Design the mount that holds a satellite antenna on top of a drone's arm, just inboard of the motor.

Datum: the arm's axis, z up, with the mount's own axis crossing it.

- Below: a round sleeve, 34 mm outside diameter, over a tube of 30 mm outside and 28 inside. Both have a 4.1 mm hole on the mount's axis. Bonded.
- Above: the antenna's disc, 40 mm in diameter, its underside at z 24. Two leads, 1.4 and 0.9 mm thick and so 2.3 mm side by side, drop from it into the arm. They come with small crimped contacts on.
- Cover: a cap with a 49.8 mm bore sits down to z 25 and is bonded on.
- Beside it: the motor's finned heat sink comes within 17 mm of the mount's axis and reaches z 17. Air must still get out over the fins.

The space under the antenna has to breathe and drain. Rain, sun, vibration; 600 a year.

A saddle, a hollow stalk, a dish and hidden vents in one small piece would need a mould with several slides. At 600 a year it is printed in PA12 powder and painted against the sun.

The saddle is cut to 34.04 mm, so the adhesive film is thin. A 3.9 mm spigot under it reaches through sleeve and tube wall and keys both. Its 2.4 mm bore lets both leads through with their contacts on; the housings go on afterwards.

The stalk is only 24 mm across, 5 mm clear of the heat sink. It lifts the dish to z 21, so 4 mm stays open over the fins. The dish spreads to 52 mm, with a floor at z 24 for the antenna and a ring 49.6 mm in diameter that centres the cap.

A vent on each side of the stalk enters sideways and then turns up into the hollow. Air and water get out, but rain has no straight way in.

The model, in CadQuery:

```python
"""Antenna base."""

import cadquery as cq

ARM_D = 30
TUBE_WALL = 1
SLEEVE_D = 34
RIVET_D = 4
DISH_Z = 21
RADOME_Z = 25
RADOME_RIM_D = 55
STALK_D = 24


def peg(d, length, plane, origin=(0, 0, 0)):
    """A round boss or core pin along the plane's normal."""
    return cq.Workplane(plane, origin=origin).circle(d / 2).extrude(length)


r, stalk = RADOME_RIM_D / 2 - 1.5, STALK_D / 2
base = (
    cq.Workplane("XZ")
    .polyline([
        (0, 9), (stalk, 9), (stalk, DISH_Z - 2), (stalk + 2, DISH_Z), (r - 3, DISH_Z + 1.5),
        (r, RADOME_Z), (r - 1.2, RADOME_Z), (r - 1.2, RADOME_Z + 1.5), (r - 3, RADOME_Z + 1.5),
        (r - 3, RADOME_Z - 1), (stalk - 2, RADOME_Z - 1), (stalk - 2, DISH_Z - 2), (0, DISH_Z - 2),
    ])
    .close()
    .revolve(360, (0, 0, 0), (0, 1, 0))
)
base = base.cut(peg(SLEEVE_D + 0.04, 2 * STALK_D, "YZ", (-STALK_D, 0, 0)))  # the saddle
base = base.union(peg(RIVET_D - 0.1, 4, "XY", (0, 0, ARM_D / 2 - TUBE_WALL)))  # a hollow spigot keys sleeve and tube
base = base.cut(peg(2.4, DISH_Z, "XY"))  # the leads' crimped contacts pass it, and take their housings on the bench
for side in (1, -1):  # a vent on each side of the stalk
    base = base.cut(peg(2.4, side * 4.5, "XZ", (0, side * stalk, DISH_Z - 4.2)))
    base = base.cut(peg(2, 3, "XY", (0, side * (stalk - 3.3), DISH_Z - 4.2)))

result = base
```
